- Carries 400 A to the moving contact of a vacuum switch and slides 6 mm to open it.
- Datum: the terminal face, switch closed. An M10 screw enters up to 12 mm, tightened to 10 N m; a 16 mm spanner holds the stem.
- A fixed guide sleeve spans 13.5 to 37.5 mm, with a bore 19 mm round and 16 mm across two flats. Its flange stands out to 8.5 mm, which leaves the spanner 8.5 mm of the stem. It must stop rotation, and stop the stem after 7.5 mm of outward travel.
- A steel hood with a 19 mm hole is brazed on through a washer 22 × 19 × 0.1 mm. The washer's contact side is at 53.6 mm. The hood's recess round the stem is 25.3 mm across.
- The contact's back is at 72.8 mm, behind 0.1 mm of filler: a 17 mm land with a recess 9 mm across and 1.5 mm deep.
- 300 N closing force; brazing at 820 °C.
- 20,000 needed yearly.

One copper bar does the conducting, sliding and stopping. It is oxygen-free copper, turned, with the flats milled afterwards.

The shank is 18.9 mm, with 0.1 mm of play in the guide. Two flats, 15.95 mm across, fit both the spanner and the guide, and limit free rotation to 0.3° each way. They run 45 mm from the terminal face. Their end shoulders therefore stand 7.5 mm beyond the sleeve and meet it at the required stop.

At 53.6 mm the stem steps up to a 22 mm head. The step seats the hood, and the head backs the whole contact land. An 8.9 mm spigot centres the contact.

The M10 thread is 16 mm deep in a blind hole, so no leak path opens. The terminal face is the tightest section for current in this part: 160 mm², or 2.5 A/mm².

CAD program (FreeCAD, mm):

```python
"""Moving stem."""

import FreeCAD as App
import Part
from FreeCAD import Vector
from math import radians, tan

STROKE, OVERTRAVEL = 6, 1.5  # the widest working gap, and the room beyond it for the tolerance of the brazed stack
TRAVEL = STROKE + OVERTRAVEL
CUP_L = 25
CUP_T = 1
SEAL_T = 0.3
FOIL_T = 0.1  # of the flat braze washers
BRAZE_GAP = 0.1  # on the diameter of a brazed seat
MOVING_SEAT, MOVING_OUT, MOVING_AF = 19, 13.5, 16
MOVING_D = MOVING_SEAT - BRAZE_GAP
FLAT_PLAY = 0.05  # of the flats in spanner and guide
MOVING_THREAD = (10, 1.5, 16)  # M10 for the drive rod, 10 N m
PILOT_PITCHES, DRILL_POINT = 3, 140  # drilled beyond the thread
MOUTH, EDGE = 0.3, 0.3  # chamfer on the thread's mouth; broken edges
BODY_R = 2
HEAD_D = 22  # the end of each stem that backs its contact
CONTACT_T = 6
RECESS_D, RECESS_DEPTH = 9, 1.5  # centres it on the stem's spigot
BELLOWS_L = 42
COLLAR_H = 4
SHIELD_T = 0.8
SLEEVE_L = 24
AT_GAP = 40  # where the contacts meet; AT_ places count from the insulator's end, 38.8 mm in from the terminal face
AT_MOVING_END = -SEAL_T - CUP_L
AT_MOVING_TIP = AT_MOVING_END - MOVING_OUT
AT_MOVING_HEAD = AT_GAP - CONTACT_T - FOIL_T
AT_BELLOWS = AT_MOVING_END + CUP_T + FOIL_T
AT_HOOD = AT_BELLOWS + BELLOWS_L + FOIL_T + SHIELD_T
AT_MOVING_SHOULDER = AT_HOOD - COLLAR_H + FOIL_T
SPIGOT = (RECESS_D - BRAZE_GAP, RECESS_DEPTH, EDGE)
MOVING_STEM = dict(af=MOVING_AF - FLAT_PLAY, flat_l=MOVING_OUT + SLEEVE_L + TRAVEL, thread=MOVING_THREAD, steps=[
    (MOVING_D, AT_MOVING_SHOULDER - AT_MOVING_TIP, 0), (HEAD_D, AT_MOVING_HEAD - AT_MOVING_SHOULDER, BODY_R), SPIGOT])


def stem(steps, af, flat_l, thread):
    size, pitch, depth = thread
    pilot_r, pilot_l = (size - pitch) / 2, depth + PILOT_PITCHES * pitch
    cylinders = []
    end = 0
    for d, length, radius in steps:
        cylinder = Part.makeCylinder(d / 2, length, Vector(0, 0, end))
        if radius:
            top = max(cylinder.Edges, key=lambda e: e.CenterOfMass.z)
            cylinder = cylinder.makeFillet(radius, [top])
        cylinders.append(cylinder)
        end += length
    bottom = min(cylinders[0].Edges, key=lambda e: e.CenterOfMass.z)
    cylinders[0] = cylinders[0].makeChamfer(EDGE, [bottom])
    rod = cylinders[0].multiFuse(cylinders[1:]).removeSplitter()
    for x in (-af / 2 - HEAD_D, af / 2):
        rod = rod.cut(Part.makeBox(HEAD_D, HEAD_D, flat_l, Vector(x, -HEAD_D / 2, 0)))
    mouth_r = size / 2 + MOUTH
    for tool in (
        Part.makeCylinder(size / 2, depth),
        Part.makeCone(mouth_r, 0, mouth_r),
        Part.makeCylinder(pilot_r, pilot_l),
        Part.makeCone(pilot_r, 0, pilot_r / tan(radians(DRILL_POINT / 2)), Vector(0, 0, pilot_l)),
    ):
        rod = rod.cut(tool)
    return rod.removeSplitter()


result = stem(**MOVING_STEM)
Part.show(result)
```
